A track trolley has a sprung slide that feels for the far rail. This cross member guides the slide's two rods and also carries part of the braked wheel. Twelve are needed a year.

- It joins two frame tubes whose inner faces are 170 mm apart. Datum: its own middle, 75 mm above the rail top.
- Two rods run across it at ±55 mm, level with the datum, in plastic bushes of 18 mm body. Flange and circlip leave 25.3 mm for the member. A second member 125 mm away holds the rods' other bushes, in line.
- Each rod presses up or down with 90 N.
- On top, a brake housing is held by two M6 screws at ±15 mm.
- Underneath, a welded plate 50 mm wide brings 125 N from the wheel.
- Rain gets in and must get out.

The bushes set the thickness: 25.3 mm between flange and circlip calls for a tube 25 mm wide. I take 40 x 25 x 3 mm box tube in 6063, sawn to 170 mm, which welds between the frame tubes.

Strength is no issue. The wheel's 125 N at mid-span gives 125 x 170 / 4 = 5.3 N m and the rods add 90 x 30 = 2.7 N m; together they make less than 3 MPa, with the screw holes taken off. Alignment is what matters, since two rods in four bushes jam if the seats are out of line. So the 18 mm seats go through both walls and are reamed after welding, together with those of the other member.

A 3 mm wall is thin for an M6 thread under a brake, so the top has two 9 mm holes for rivet nuts. Two 8 mm drains in the underside sit at ±40 mm, 15 mm outside the welded plate.

CAD program (build123d, mm):

```python
"""Slide member, along x from one end, with +y up; the brief's datum, its middle, is at x = 85."""

import math
from collections import namedtuple
from build123d import *

PY = (0, 1, 0)
NY = (0, -1, 0)
PZ = (0, 0, 1)
DOWN = (Align.CENTER, Align.CENTER, Align.MAX)
SIDES = (-1, 1)


def tan(angle):
    return math.tan(math.radians(angle))


RIVET_NUT = {4: (6, 9, 1, 11, 4.5, 4.7), 6: (9, 13, 1.5, 15.5, 6.5, 7.2), 8: (11, 16, 1.5, 20.5, 8, 9)}  # hole, head, its height, length, thread, neck
DRAIN_D = 8
TUBE_W, TUBE_WALL, TUBE_R = 25, 3, 1
DEEP = 40
FRAME_Y = 110
INNER_Y = FRAME_Y - TUBE_W
SLIDE_MEMBERS_X = (402.5, 527.5)
Tube = namedtuple("Tube", "depth length start end start_bevel end_bevel", defaults=(0, 0, 0, 0))  # mitres in degrees
SLIDE_MEMBER = Tube(DEEP, 2 * INNER_Y)
HANGER_W = 50
GUIDE_Y = 55
GUIDE_BUSH_D = 18
BRAKE_X = 557
HOUSING_SCREW_Y = 15
BRAKE_SCREWS = [(SLIDE_MEMBERS_X[1] - BRAKE_X, s * HOUSING_SCREW_Y) for s in SIDES]


def facing(point, out, x_dir=None):
    return Plane(point, x_dir=x_dir, z_dir=out).location


def drill(out, points, d, depth):
    """Holes that enter at points, in a face that looks along out."""
    with Locations(*[facing(p, out) for p in points]):
        Cylinder(d / 2, depth, align=DOWN, mode=Mode.SUBTRACT)


def tube(size):
    """A frame tube along x from 0, its depth along y, with its mitres."""
    with BuildSketch(Plane.YZ.offset(-size.depth)) as section:
        RectangleRounded(size.depth, TUBE_W, TUBE_R)
        Rectangle(size.depth - 2 * TUBE_WALL, TUBE_W - 2 * TUBE_WALL, mode=Mode.SUBTRACT)
    extrude(section.sketch, size.length + 2 * size.depth)
    split(bisect_by=Plane((0, 0, 0), z_dir=(1, -tan(size.start), -tan(size.start_bevel))))
    split(bisect_by=Plane((size.length, 0, 0), z_dir=(-1, tan(size.end), tan(size.end_bevel))))


def bushed_tube():
    tube(SLIDE_MEMBER)
    drill(PZ, [(INNER_Y + s * GUIDE_Y, 0, TUBE_W / 2) for s in SIDES], GUIDE_BUSH_D, TUBE_W)


with BuildPart() as member:
    bushed_tube()
    drill(PY, [(INNER_Y + y, DEEP / 2, 0) for x, y in BRAKE_SCREWS], RIVET_NUT[6][0], TUBE_WALL)
    drill(NY, [(INNER_Y + s * (HANGER_W / 2 + 15), -DEEP / 2, 0) for s in SIDES], DRAIN_D, TUBE_WALL)

result = member.part
```
